Six power modules, 69 x 40 mm, and a power monitor, 44.9 wide, slide side by side into a 1OU shelf; this part is its floor, sides and rear. Take x from the middle, y from the front, z from the underside. The rack's supports leave 535 mm and hold the rear by M4 screws at x ±252, z 12, behind y 650. Eight 1 mm partitions stand at 71.7 pitch from x -215.1 to 215.1 and at 219.5, each with 12 mm tabs at y 31, 196, 361 and 526. A 1 mm lid lies at z 42.7, and a removable cover behind y 516 is screwed at x ±258, y 590. Through the rear pass six copper links, 30 x 4, a 52 x 9 mains inlet at x -90, fuse wires at x 90 and a fuse. Mains wiring lies inside, so air vents may be 5 mm wide at most. Dry room; 500 a year.

Floor, partitions and lid become one welded box, so 1 mm galvanised sheet is stiff enough. It needs no paint except zinc paint on the welds, where the heat burns off the coat. It is laser cut and folded on the brake.

The pan is 533 wide and 650 long, which leaves 1 mm a side between the supports. Its sides rise to 42.7 and carry the lid on their edges. In front, only the blank corner on the left and a narrow jamb beside the monitor are closed. At y 590 both sides turn in as 16 mm tabs with holes for the cover's clinch nuts.

Thirty-two slots, 0.3 mm larger than the partitions' tabs, place these for welding. The rear wall has windows 4 mm larger each way than the links, for rubber grommets, and a hole with a flat that keeps the fuse holder from turning. The rest is a grid of 5 mm square vents at 6 mm pitch, left out wherever something is fixed. The floor's round holes take clinched studs and standoffs.

The part in FreeCAD (millimetres):

```python
"""Shelf pan."""

import FreeCAD as App
import Part
from FreeCAD import Vector

SIDES = (-1, 1)
THIN = 1
LIP = 20
PLAY = 0.3
PAIRS = (-180, 0, 180)
SHELF_W, SHELF_L, SHELF_H = 533, 650, 43.7  # Open Rack 1 power shelf
SHELF_SCREW = (252, 12)
BAY_PITCH = 71.7
MOUTH = 220
BAYS = [(i - 2.5) * BAY_PITCH for i in range(6)]
DIVIDERS = [(i - 3) * BAY_PITCH for i in range(7)]
DIVIDER_SPAN = (2, 555)
DIVIDER_TAB = 12
DIVIDER_TAB_PITCH = 165
CATCH_Z = 16
CATCH = 7
BAY_PINS = [(b + x, y) for x, y in ((0, 534), (-22, 505)) for b in BAYS]  # a stop, and a key that only the groove under a module passes
TAIL_SCREW_Y = 8
COLLECTOR_T = 4
COLLECTOR_Y = {-1: 558, 1: 602}
COLLECTOR_Z = {-1: 28, 1: 22}
COLLECTOR_TOP = {pole: z + COLLECTOR_T for pole, z in COLLECTOR_Z.items()}
SPACER_X = (DIVIDERS[1], DIVIDERS[-2])
SPACERS = [(x, COLLECTOR_Y[s] + TAIL_SCREW_Y) for s in SIDES for x in SPACER_X]
LINK_T = 4
LINK_W = 30
LINK_X = 33
LINK_WINDOWS = [(p + s * LINK_X, COLLECTOR_TOP[s] + LINK_T / 2) for s in SIDES for p in PAIRS]
BARRIER_SCREWS = [(x, y) for y in (564, 642) for x in (-210, 0, 210)]
GROMMET_GAP = 4
GROMMET_WALL = 2
INLET_X = -90
INLET_Z = 9
INLET_CUT = (52, 9)
INLET_SCREW = (32, 9)
BLOCK_AT = (-248.5, 602)
BLOCK_STUD = 38
BOX_X = 90
BOX_SCREW = (41, 10.5)
BOX_WIRES = 44
FUSE_D = 12
FUSE_FLAT = 5.3
CONTROLLER_FUSE = (252, 32)
SHELF_VENT, SHELF_VENT_PITCH, SHELF_VENT_Z, SHELF_VENT_GRID = 5, 6, 7.5, (79, 6)
COVER_SCREW, COVER_REAR_SCREW, COVER_TAB = (258, 590), (INLET_X, 35), 16
SHELF_EARTH, SHELF_BOND = (-175, 636), (-205, 12)  # studs in the floor and in the rear wall
CARRIER_X = (MOUTH + SHELF_W / 2 - THIN) / 2
CARRIER_L = 150
SOCKET_END = CARRIER_L + 18
SOCKET_STOPS = [(CARRIER_X + s * 8, SOCKET_END + 4.2 / 2) for s in SIDES]  # they take the push when the controller goes home


def rounded(points, radius):
    """Edges along the points, with an arc at each right-angled corner."""
    edges, start = [], points[0]
    for a, p, b in zip(points, points[1:], points[2:]):
        u, v = (a - p).normalize(), (b - p).normalize()
        middle = p + (u + v) * radius - (u + v).normalize() * radius
        edges.append(Part.LineSegment(start, p + u * radius).toShape())
        edges.append(Part.Arc(p + u * radius, middle, p + v * radius).toShape())
        start = p + v * radius
    edges.append(Part.LineSegment(start, points[-1]).toShape())
    return edges


def bent(t, along, *points):
    """Bent sheet, extruded by the vector along. The points run along one face, with the metal on their left.

    All bends are right angles to the left.
    """
    face = [Vector(*p) for p in points]
    left = [along.cross(b - a).normalize() for a, b in zip(face, face[1:])]
    back = [face[0] + left[0] * t]
    back += [p + (u + v) * t for p, u, v in zip(face[1:], left, left[1:])]
    back.append(face[-1] + left[-1] * t)
    edges = rounded(face, 2 * t)
    edges.append(Part.LineSegment(face[-1], back[-1]).toShape())
    edges += rounded(back[::-1], t)
    edges.append(Part.LineSegment(back[0], face[0]).toShape())
    return Part.Face(Part.Wire(edges)).extrude(along)


def block(x, y, z):
    """A box between two values on each axis."""
    return Part.makeBox(x[1] - x[0], y[1] - y[0], z[1] - z[0], Vector(x[0], y[0], z[0]))


def rear_window(x, z, wide, high):
    """Cutter for a rectangle in the rear wall."""
    return block((x - wide / 2, x + wide / 2), (SHELF_L - THIN, SHELF_L), (z - high / 2, z + high / 2))


def rear_hole(x, z, d):
    """Cutter for a round hole in the rear wall."""
    return Part.makeCylinder(d / 2, THIN, Vector(x, SHELF_L, z), Vector(0, -1, 0))


def floor_hole(x, y, d):
    """Cutter for a round hole in the floor."""
    return Part.makeCylinder(d / 2, THIN, Vector(x, y, 0))


def pair(point, middle=0):
    """A point and its mirror image."""
    return [(middle + s * point[0], point[1]) for s in SIDES]


def divider_tabs():
    return [(i - 1.5) * DIVIDER_TAB_PITCH for i in range(4)]


DIVIDER_Y = sum(DIVIDER_SPAN) / 2
REAR_SCREWS = [*pair(INLET_SCREW, INLET_X), *pair(BOX_SCREW, BOX_X), COVER_REAR_SCREW]
BLOCK_STUDS = [(BLOCK_AT[0], BLOCK_AT[1] + s * BLOCK_STUD) for s in SIDES]
GROMMETS = [(*place, LINK_W) for place in LINK_WINDOWS] + [(BOX_X, BOX_SCREW[1], BOX_WIRES)]  # x, z and clear width


def rear_vents():
    """A grid over the rear wall, except where something is fixed to it."""
    taken = [(x, z, wide + 4 * GROMMET_WALL, GROMMET_GAP + 4 * GROMMET_WALL) for x, z, wide in GROMMETS]
    taken += [(INLET_X, INLET_Z, INLET_CUT[0] + 4, INLET_CUT[1] + 4), *[(x, z, 11, 11) for x, z in (*REAR_SCREWS, SHELF_BOND)]]
    columns, rows = SHELF_VENT_GRID
    grid = [((i - columns // 2) * SHELF_VENT_PITCH, SHELF_VENT_Z + j * SHELF_VENT_PITCH) for i in range(columns) for j in range(rows)]
    return [(u, v) for u, v in grid if all(2 * abs(u - x) >= wide + SHELF_VENT or 2 * abs(v - z) >= high + SHELF_VENT for x, z, wide, high in taken)]


def fuse_hole():
    """Its flat keeps a holder from turning."""
    u, z = CONTROLLER_FUSE
    flat = rear_window(u + FUSE_FLAT + 0.1 + FUSE_D / 2, z, FUSE_D, FUSE_D)
    return rear_hole(u, z, FUSE_D + 0.2).cut(flat)


x, top, bend, jamb = SHELF_W / 2, SHELF_H - THIN, 2 * THIN, DIVIDERS[-1] - THIN / 2

end = SHELF_L - bend
pan = bent(THIN, Vector(0, 2 * bend - SHELF_L, 0), (-x, end, top), (-x, end, 0), (x, end, 0), (x, end, top))
for start, end in ((bend + THIN - x, -jamb), (jamb, MOUTH)):  # blank face, and the jamb beside the controller
    front = bent(THIN, Vector(end - start, 0, 0), (start, 0, top), (start, 0, 0), (start, LIP, 0))
    pan = pan.fuse(front)
pan = pan.fuse(block((-x, -MOUTH), (0, THIN), (2 * bend, top)))
pan = pan.cut(block((-x, 5.5 - x), (0, THIN), (17, 26)))
pan = pan.cut(block((-MOUTH - 0.5, 2 - MOUTH), (0, THIN), (CATCH_Z - CATCH / 2, 31)))
for u in (-jamb, jamb - 1):
    pan = pan.cut(block((u - CATCH / 2, u + CATCH / 2), (0, THIN), (CATCH_Z - CATCH / 2, CATCH_Z + CATCH / 2)))

# tabs for the cover
y, tab = COVER_SCREW[1], COVER_TAB / 2
tabs = bent(
    THIN,
    Vector(0, -2 * tab, 0),
    (x, y + tab, top - LIP),
    (x, y + tab, top),
    (COVER_SCREW[0] - 5, y + tab, top),
)
pan = pan.cut(block((-x, x), (y - tab - THIN, y + tab + THIN), (top - bend - THIN, top)))
pan = pan.fuse(tabs).fuse(tabs.mirror(Vector(0, 0, 0), Vector(1, 0, 0)))

# rear wall
start = bend + THIN - x
wall = bent(THIN, Vector(-2 * start, 0, 0), (start, SHELF_L - LIP, 0), (start, SHELF_L, 0), (start, SHELF_L, top))
pan = pan.fuse(wall).removeSplitter()

cuts = [rear_window(COVER_REAR_SCREW[0], top, COVER_TAB + bend, bend)]  # clears the bend of the cover's ear
for u, z, wide in GROMMETS:
    cuts.append(rear_window(u, z, wide + 2 * GROMMET_WALL, GROMMET_GAP + 2 * GROMMET_WALL))
cuts.append(rear_window(INLET_X, INLET_Z, *INLET_CUT))
cuts.append(fuse_hole())
cuts += [rear_hole(u, z, 4.2) for u, z in REAR_SCREWS]
cuts += [rear_hole(u, z, 5.4) for u, z in pair(SHELF_SCREW)]
cuts.append(rear_hole(*SHELF_BOND, 4))

slots = [(u, DIVIDER_Y + v) for u in (*DIVIDERS, MOUTH - THIN / 2) for v in divider_tabs()]
slot_w, slot_l = THIN + PLAY, DIVIDER_TAB + PLAY
cuts += [Part.makeCylinder(4.2 / 2, THIN, Vector(u, v, top - THIN)) for u, v in pair(COVER_SCREW)]
cuts += [block((u - slot_w / 2, u + slot_w / 2), (v - slot_l / 2, v + slot_l / 2), (0, THIN)) for u, v in slots]
cuts += [floor_hole(u, v, 4.2) for u, v in SOCKET_STOPS + BAY_PINS + BARRIER_SCREWS]
cuts += [floor_hole(u, v, 4) for u, v in (SHELF_EARTH, *SPACERS)]
cuts += [floor_hole(u, v, 3) for u, v in BLOCK_STUDS]
cuts += [rear_window(u, z, SHELF_VENT, SHELF_VENT) for u, z in rear_vents()]

result = pan.cut(cuts).removeSplitter()
Part.show(result)
```
